We need the lid over the electronics bay of a prosthetic hand, 20 a year. Datum: x toward the thumb from the hand's middle, z up from the wrist face, y backward from the shell's flat rear rim.

- The rim is 122 mm long. Its edges lie at x = −22.4 and 36.7 (z = 8), −36.3 and 42 (z = 36), −45 and 45.7 (z = 71), ±46.8 (z = 94 and up), in smooth curves.
- The shell's wall is 2.5 mm thick. Inside it there is free room along both edges only at z = 65 to 89 and 93 to 119.
- M2 × 5 screws enter 3 mm long inserts, flush with the rim, at (x, z) = (−30, 102), (30, 102), (−17.5, 7), (30, 30).
- A plug socket 15 mm wide, centred at x = 7.1, stands 3 mm behind the rim and opens through the wrist end.
- Leads rise 2.6 mm behind the rim.

It is worn against sleeves, and the 310 g hand may fall 1 m.

The lid has to clear leads and socket, follow a curved rim and stay smooth against a sleeve. At 20 a year a mould isn't worth its price, so it is printed in PETG. It stands on its finger end in 0.15 mm layers; lying flat, the shallow dome would come out in terraces.

The wall is 1.8 mm. The crown rises up to 5.8 mm behind the rim, which leaves about 4 mm inside for the 3 mm socket. The arch is full, steep at the edges and flat in the middle, so that the room reaches far out to the sides.

Two lips on each edge reach 1.5 mm into the shell, 0.2 mm inside its wall, and locate the lid where the rim is free. The screws go through 7 mm posts with sunk heads. Each clamps 2 mm of plastic, which leaves 3 mm of an M2 × 5 for the insert. A window 15.2 mm wide in the wrist end frees the socket's mouth.

The model, in build123d:

```python
"""Back cover. Closes the electronics bay. The shell's rear rim lies at y = 24."""

import math
from bisect import bisect
from functools import cache
from build123d import *

PALM_LENGTH = 122
EDGES = [(8, -22.4, 36.7), (15, -24.4, 37.3), (26, -31.4, 39.9), (36, -36.3, 42), (51, -41.2, 44.1), (71, -45, 45.7), (94, -46.8, 46.8)]
CROWNS = [[(0, -18), (14, -22), (28, -22.6), (41, -21.4), (62, -13), (80, -11), (100, -10), (PALM_LENGTH, -6.8)],
          [(0, 29.6), (20, 29.8), (55, 29.6), (88, 28.8), (PALM_LENGTH, 27.5)]]
RIM_Y = 2
BOARD_Y, BACK_Y = 19.5, 24  # seat of the main board, rear rim
WALL = 3
FLOOR = 2.5
WRIST_X = 7.1
COVER_WALL = 1.8
FULLNESS = 4
LIPS = [(66, 87), (94, 118)]
COVER_SCREWS = [(-30, 102), (30, 102), (-17.5, 7), (30, 30)]
PLAY = 0.2
M2_FREE = 2.4
M2_GRIP = 2
M2_HEAD = 4.6
DRUM_AT = (26.1, 0, 18.3)
DRUM_TILT = 13.3
SEAT_Y = 18.7
DRUM_SCREWS = [(3.5, 2.4), (-5.6, 35.2)]  # x and z, in the tilted frame DRUM, of two screws inside the hand
BOARD_THICK = 1.6
BOARD_SCREWS = [(-33, 56.5), (-19, 78.5), (9.5, 78.5), (-3.5, 25.5)]
WRIST_SOCKET = (WRIST_X, 0.5)
UP, DOWN = (Align.CENTER, Align.CENTER, Align.MIN), (Align.CENTER, Align.CENTER, Align.MAX)
DRUM = Pos(DRUM_AT) * Rot(0, DRUM_TILT, 0)
REARWARD = Rot(-90, 0, 0)


def spot(place, x=0, y=0, z=0):
    """A point of a frame, in the frame that carries it."""
    return (place * Pos(x, y, z)).position


def level(y):
    """A sketch plane across the hand at depth y: its x and y are the hand's x and z."""
    return Plane.XZ.offset(-y)


def on_palm(place, points):
    """x and z in the palm of points that a tilted frame gives as x and z."""
    return [(spot(place, x, 0, z).X, spot(place, x, 0, z).Z) for x, z in points]


@cache
def edge_points(side, inset):
    """Points of the little-finger edge (0) or the thumb edge (1), moved inward."""
    curve = Edge.make_spline([Vector(row[1 + side], row[0]) for row in EDGES], [Vector(0, 1), Vector(0, 1)])
    return [curve @ (k / 90) + (curve % (k / 90)).cross(Vector(0, 0, 1 - 2 * side)) * inset for k in range(91)]


@cache
def crown_points(cover):
    """Points of the crown of the palm cover (0) or the back cover (1)."""
    curve = Edge.make_spline([Vector(y, z) for z, y in CROWNS[cover]])
    return [curve @ (k / 90) for k in range(91)]


def read_off(points, z):
    """The first coordinate of a rising curve at height z."""
    z = min(max(z, points[0].Y), points[-1].Y)
    k = min(bisect([p.Y for p in points], z), len(points) - 1)
    return points[k - 1].X + (points[k].X - points[k - 1].X) * (z - points[k - 1].Y) / (points[k].Y - points[k - 1].Y)


def palm_edge(side, z, inset=0):
    return read_off(edge_points(side, inset), z)


def palm_outline(y, inset=0, foot=0, top=PALM_LENGTH):
    """The palm's outline at depth y, moved inward at both edges, from foot to top."""
    with BuildSketch(level(y)) as outline:
        with BuildLine():
            left, right = (Spline(edge_points(side, inset)[::5], tangents=[(0, 1), (0, 1)]) for side in (0, 1))
            for end, z in ((0, -5), (1, PALM_LENGTH + 5)):
                Polyline(left @ end, ((left @ end).X, z), ((right @ end).X, z), right @ end)
        make_face()
        with Locations((0, (foot + top) / 2)):
            Rectangle(200, top - foot, mode=Mode.INTERSECT)
    return outline.sketch


def palm_prism(y0, y1, inset=0, foot=0, top=PALM_LENGTH):
    with BuildPart() as prism:
        extrude(palm_outline(y0, inset, foot, top), y1 - y0, dir=(0, 1, 0))
    return prism.part


def palm_band(y0, y1, insets, foot, top):
    """A thin wall along each edge of the outline."""
    with BuildPart() as band:
        add(palm_prism(y0, y1, insets[0], foot, top))
        add(palm_prism(y0 - 1, y1 + 1, insets[1], foot - 1, top + 1), mode=Mode.SUBTRACT)
    return band.part


@cache
def crown(cover, wall=0):
    """The lofted body of the palm cover (0) or the back cover (1), from its rim to its crown; with a wall, the room inside it."""
    sections, rim = [], (RIM_Y, BACK_Y)[cover]
    for k in range(31):
        z = wall + (PALM_LENGTH - 2 * wall) * k / 30
        left, right, peak = palm_edge(0, z, wall), palm_edge(1, z, wall), read_off(crown_points(cover), z)
        out = math.copysign(1, peak - rim)
        base = rim - out * 0.5 * bool(wall)
        rise = peak - out * wall - base
        shares = [(1, 0), *((u, (1 - u ** FULLNESS) ** (1 / FULLNESS)) for u in (0.995, 0.96, 0.87, 0.7, 0.4))]
        shares = [*shares, (0, 1), *((-u, v) for u, v in reversed(shares))]
        points = [Vector((left + right) / 2 + u * (right - left) / 2, base + v * rise, z) for u, v in shares]
        run = [0, 3.4, 6.4, 10.6, 17.4, 29, 45, 61, 72.6, 79.4, 83.6, 86.6, 90]
        arch = Edge.make_spline(points, [Vector(0, rise / 9.5, 0), Vector(0, -rise / 9.5, 0)], parameters=run, scale=False)
        sections.append(Wire([arch, Edge.make_line(points[-1], points[0])]))
    return Solid.make_loft(sections)


COVER_SEATS, BOARD_SEATS, DRUM_SEATS = ([Pos(x, y, z) * REARWARD for x, z in points]
                                        for y, points in ((BACK_Y, COVER_SCREWS), (BOARD_Y, BOARD_SCREWS), (SEAT_Y, on_palm(DRUM, DRUM_SCREWS))))

with BuildPart() as cover:
    add(crown(1))
    add(crown(1, COVER_WALL), mode=Mode.SUBTRACT)
    for lip in LIPS:  # these set it on the shell
        add(palm_band(BACK_Y, BACK_Y + 1.2, (1, FLOOR + 1.4), *lip))
        add(palm_band(BACK_Y - 1.5, BACK_Y, (FLOOR + PLAY, FLOOR + 1.4), *lip))
    with BuildPart(mode=Mode.PRIVATE) as posts:
        with Locations(COVER_SEATS):
            Cylinder(M2_HEAD / 2 + 1.2, 12, align=UP)
        add(crown(1, COVER_WALL / 2), mode=Mode.INTERSECT)
    add(posts.part)
    with Locations([Pos(x, BACK_Y + M2_GRIP, z) * REARWARD for x, z in COVER_SCREWS]):
        Cylinder(M2_HEAD / 2, 20, align=UP, mode=Mode.SUBTRACT)
        Cylinder(M2_FREE / 2, WALL, align=DOWN, mode=Mode.SUBTRACT)
    with Locations((WRIST_SOCKET[0], BOARD_Y + BOARD_THICK, -1)):  # the wrist socket's mouth lies in this window
        Box(15.2, 6.1, COVER_WALL + 1.5, align=(Align.CENTER, Align.MIN, Align.MIN), mode=Mode.SUBTRACT)

result = cover.part
```
